The front rotors of a small drone each turn on a shaft that joins a gear at one end to a propeller at the other. Distances run from the flange of the gear-side bush, positive toward the propeller.
- Two bronze bushes, bored 2.00 mm, lie at 0 to 3.0 mm and 20.9 to 23.9 mm.
- The gear's plastic hub, bored 1.96 mm, lies at -4.9 to -0.1 mm. It must turn with the shaft and not pull off.
- The propeller's hub, bored 2.0 mm, lies at 24.3 to 33.1 mm. A 1.2 mm screw crosses it at 31.4 mm and carries lift and torque.
- Load: 0.93 N of lift toward the propeller and 11.5 mN m, at 7,200 rpm.
- Damp grass must not rust it.
- 200,000 are needed a year.

Gear, bushes and propeller can all go on over the propeller's end, so the other end is free to carry a head. The head is 3 mm across and 0.8 mm thick, and it backs the gear's hub when lift pulls on the shaft. Heading forms it from wire with hardly any waste, and 304 stainless resists the damp.

Under the head the shaft is knurled to 2.04 mm, which grips the 1.96 mm plastic bore. The knurl stops 0.4 mm short of the bush, so it cannot touch the bronze.

The rest is ground to 1.97 mm for 0.03 mm of running play, and ends in a chamfer at 33.1 mm. Torsion in the plain shaft is 16 × 11.5 / (π × 1.97³) = 8 MPa. The cross hole is 1.25 mm and leaves only 0.36 mm at each side. The propeller's hub has 0.03 mm of play and takes its torque through the screw, so it does not relieve the shaft there. The two segments beside the hole, each 0.38 mm² and centred 0.77 mm from the axis, carry a mean shear of 11.5 / (2 × 0.77 × 0.38) = 20 MPa. Even soft 304 yields in shear only at about 120 MPa.

The model, in CadQuery:

```python
"""Front shaft. z points away from the propeller; the outer face of the gear-side bush's flange lies at z = -1.9."""

import cadquery as cq

GEAR_HUB = (4.6, -1.8, 3.0)
SHAFT, SHAFT_HEAD, SHAFT_END = 2.0, (3.0, 0.8), -35
JOURNAL, SHAFT_SEAT, SEAT_END = SHAFT - 0.03, SHAFT + 0.04, GEAR_HUB[1] + 0.3  # runs in the bushes; carries the gear
CROSS_HOLE = 1.25
CROSS_Z = -33.3


def shaft_profile(drop, journal=JOURNAL / 2):
    """Half the rotor shaft's section, (radius, z), from its head to its tip."""
    (head, high), seat = SHAFT_HEAD, GEAR_HUB[2]
    step = [(SHAFT_SEAT / 2, SEAT_END), (journal, SEAT_END)] if journal < SHAFT_SEAT / 2 else []
    tip = [(journal, SHAFT_END + 0.3), (JOURNAL / 2 - 0.25, SHAFT_END), (0, SHAFT_END)]
    return [(0, seat + high), (head / 2 - 0.2, seat + high), (head / 2, seat + high - 0.2), (head / 2, seat), (SHAFT_SEAT / 2, seat), *step, *((r, z - drop) for r, z in tip)]


drop = 0

shaft = cq.Workplane("XZ").polyline(shaft_profile(drop)).close().revolve(360, (0, 0), (0, 1))
cross_hole = cq.Workplane("XZ", origin=(0, 0, CROSS_Z - drop)).circle(CROSS_HOLE / 2).extrude(SHAFT, both=True)

result = shaft.cut(cross_hole)
```
